Between the robot's grey shell and its white deck runs a bright belt. This piece is its straight length on the right as seen from the front, behind the deck's split. Heights count from the aluminium rim it stands on, lengths from the split toward the tail, in mm.

- A rounded belt corner begins at 501. The next trim ends 1 ahead of the split.
- The deck's wall hangs 10 to 14 inside the body's outline. Its lower edge is an arc: 61.5 high at the split, 63 at 101, 39 at 501. No gap may show under it.
- Screw heads on the rim reach out to 35 inside the outline.
- A line laser's holder sits on the outside at 68, 22 high. Two 2.9 tapping screws, 20 apart, enter it from behind. Its lead collar, 8.5 across, is 3 lower.
- A red marker strip, 8 high and 5 thick, sits from 235 to 455, the top of its back 1.7 under the deck's edge.

It is wiped with disinfectant every shift and must stay bright. No screw may show. Ten a year.

Bright, and wiped with disinfectant daily: I choose 1.5 mm stainless 304, laser-cut, folded twice and polished, with no coating to wear off.

The foot reaches 16 mm inward from the outer face, which lies 13 mm inside the outline. It ends 29 mm in, 6 mm short of the screw heads. It has no holes, because it is bonded to the rim and so shows no screws.

The upright wall takes the laser: two 3.2 mm holes for the screws, and a 9 mm hole for the lead's collar.

At 29 mm height the sheet leans in by 20°. That carries it behind the deck's wall, and gives the marker a flat face to stick to. Its upper edge follows the deck's arc, 2.3 mm above the deck's lower edge, so nobody looks into a gap.

The piece is 499.5 mm long, with 1 mm left at the split and 0.5 mm at the belt corner.

CAD program (CadQuery, mm):

```python
"""Right rear trim. x runs toward the nose, and is 130 at the deck's split; y runs outward, from 16.75 inside the body's outline; z = 0 is the rim's top."""

import math
import cadquery as cq

NOSE = -604
TAIL = 546
CORNER = 175
MID_Y = (NOSE + TAIL) / 2
SHELL_TOP = 345
TRIM_T = 1.5
TRIM_FOLD = 374
TRIM_LEAN = 20
TRIM_FOOT = 16
DECK_LOW = 384
DECK_SEAM = -130
LIP_RISE = 24
SIDE_LASER_Z = 367
LASER_Y = -62

SIDE_HALF = (TAIL - NOSE) / 2 - CORNER
LIP_R = (SIDE_HALF ** 2 + LIP_RISE ** 2) / (2 * LIP_RISE)
TRIM_BEND = 2.5 * TRIM_T


def lip_z(y):
    """The lower edge of the deck along the side."""
    return DECK_LOW + LIP_RISE - LIP_R + math.sqrt(LIP_R ** 2 - (y - MID_Y) ** 2)


LASER_SCREWS, COLLAR_V, COLLAR_D = [(-10, 0), (10, 0)], -3, 8.5  # the holder's collar lines the lead's hole in the trim

y0, y1 = DECK_SEAM + 1, MID_Y + SIDE_HALF - 0.5
u0, u1 = -y1, -y0
foot = TRIM_FOOT - TRIM_BEND
fold = TRIM_FOLD - SHELL_TOP
inner = TRIM_BEND - TRIM_T  # the bends' inside radius


def on_bend(radius, angle, z):
    """A point (y, z) on a bend about (0, z)."""
    a = math.radians(angle)
    return radius * math.cos(a), z + radius * math.sin(a)


# Foot, web and both bends
body = (
    cq.Workplane("YZ", origin=(u0, 0, 0))
    .moveTo(-foot, 0)
    .lineTo(0, 0)
    .threePointArc(on_bend(TRIM_BEND, -45, TRIM_BEND), (TRIM_BEND, TRIM_BEND))
    .lineTo(TRIM_BEND, fold)
    .threePointArc(on_bend(TRIM_BEND, TRIM_LEAN / 2, fold), on_bend(TRIM_BEND, TRIM_LEAN, fold))
    .lineTo(*on_bend(inner, TRIM_LEAN, fold))
    .threePointArc(on_bend(inner, TRIM_LEAN / 2, fold), (inner, fold))
    .lineTo(inner, TRIM_BEND)
    .threePointArc(on_bend(inner, -45, TRIM_BEND), (0, TRIM_T))
    .lineTo(-foot, TRIM_T)
    .close()
    .extrude(u1 - u0)
)

# Leaning flange: its upper edge follows the deck's lip
lean = math.radians(TRIM_LEAN)
edge = [(-y, (lip_z(y) + 1 - TRIM_FOLD) / math.cos(lean)) for y in (y0, (y0 + y1) / 2, y1)]
leaning = cq.Plane(
    origin=(0, *on_bend(TRIM_BEND, TRIM_LEAN, fold)),
    xDir=(1, 0, 0),
    normal=(0, -math.cos(lean), -math.sin(lean)),
)
flange = (
    cq.Workplane(leaning)
    .moveTo(edge[0][0], 0)
    .lineTo(*edge[0])
    .threePointArc(edge[1], edge[2])
    .lineTo(edge[2][0], 0)
    .close()
    .extrude(TRIM_T)
)

# Laser holder's screws and lead, through the web
laser = cq.Workplane("XZ", origin=(-LASER_Y, 0, SIDE_LASER_Z - SHELL_TOP))
screws = laser.pushPoints(LASER_SCREWS).circle(3.2 / 2).extrude(-TRIM_BEND - 1)
lead = laser.center(0, COLLAR_V).circle((COLLAR_D + 0.5) / 2).extrude(-TRIM_BEND - 1)

result = body.union(flange).cut(screws).cut(lead)
```
